Two equal pads under a press plate hold a bicycle wheel by its spokes while screws are tightened in the hub with 6.2 N m; together they get 236 N at 0.5 MPa of air and a fifth less at 0.4, and 80 pads are needed a year. Measured from the hub's axis and the plate's underside at rest, the plate offers a land from 78 to 92 mm radius, the tops of its 14 upper spokes lie alternately 44 and 46 mm below at 86 mm radius, and the plate comes down 25 mm to hold. The wheel slides in from the front with the plate up, and its 17 mm axle then passes only 16 mm under the plate; the spokes mustn't be scratched.

Rubber grips steel spokes without marking them, and a flat arc can be cut from sheet, with no mould. The pad is 20 mm thick: the plate's 25 mm of travel leaves 19 mm to the higher spokes, so the rubber is squeezed by about 1 mm there. It reaches the lower ones only if it yields further.

It covers 80 to 92 mm radius, inside the plate's land. With a friction of 0.5 at a mean 86 mm, 236 N holds 236 × 0.5 × 0.086 = 10 N m. At 0.4 MPa it is still 8 N m, above the 6.2 needed.

A full ring would spread the load better, but the axle passes 4 mm higher than the pads' lower faces and would hit it. Each pad is therefore an arc of 120 degrees, one at either side. That leaves 80 mm free at the front for the 17 mm axle, and still puts four or so upper spokes under each pad however the wheel lies.

The model, in FreeCAD:

```python
"""Press foot."""

import FreeCAD as App
import Part
from FreeCAD import Vector

PRESS_FOOT = (80, 92, 120, 20)


def make_press_foot():
    inner, outer, angle, height = PRESS_FOOT
    # some four upper spokes lie under it, however the wheel is turned
    base = Vector(0, 0, -height)
    axis = Vector(0, 0, 1)
    foot = Part.makeCylinder(outer, height, base, axis, angle)
    foot = foot.cut(Part.makeCylinder(inner, height, base, axis))
    return foot.rotated(Vector(0, 0, 0), axis, -angle / 2)


result = make_press_foot()
Part.show(result)
```
